Quarter-turn locks hold the doors of a control cabinet shut. This part sits on the lock's spindle and swings through 90 degrees to catch behind a fixed keeper. Measured from the spindle's axis, the keeper spans 34 to 54 mm, and the door jamb begins at 54 mm. The spindle ends in a square of 9 mm, 3 mm long, with an M6 thread in its end. The keeper's back has a ramp of 2 mm over 18 mm at each end, which draws the door in. With the lock open, the part must pass the keeper as the door moves. A pull on the door puts up to 50 N on it. The yearly need is 240.

The cam is a flat bar with round ends, 20 mm wide, reaching 45 mm from the axis. That laps the keeper by 11 mm and leaves 9 mm to the jamb. Turned upright, it stands only 10 mm to the side, well short of the keeper at 34 mm. The round tip runs up the ramp without catching.

The weakest section is beside the square hole, where 10.8 mm of width remains. With 50 N at the very tip the stress is 50 x 40.4 / (10.8 x 3.04² / 6) = 121 MPa, about half the yield of S235.

The hole is 9.2 mm square, a slip fit on the spindle. Sheet of 3.04 mm matches the length of the square. Laser cutting makes outline and hole in one pass. Tumbling takes the burr off the edge that rubs, and zinc protects it.

CAD program (build123d, mm):

```python
"""Lock cam."""

from build123d import *

CUT = Mode.SUBTRACT
STIFF = 3.04

with BuildPart() as part:
    with BuildSketch():
        SlotCenterPoint((17.5, 0), (0, 0), 20)
        Rectangle(9.2, 9.2, mode=CUT)
    extrude(amount=STIFF)

result = part.part
```
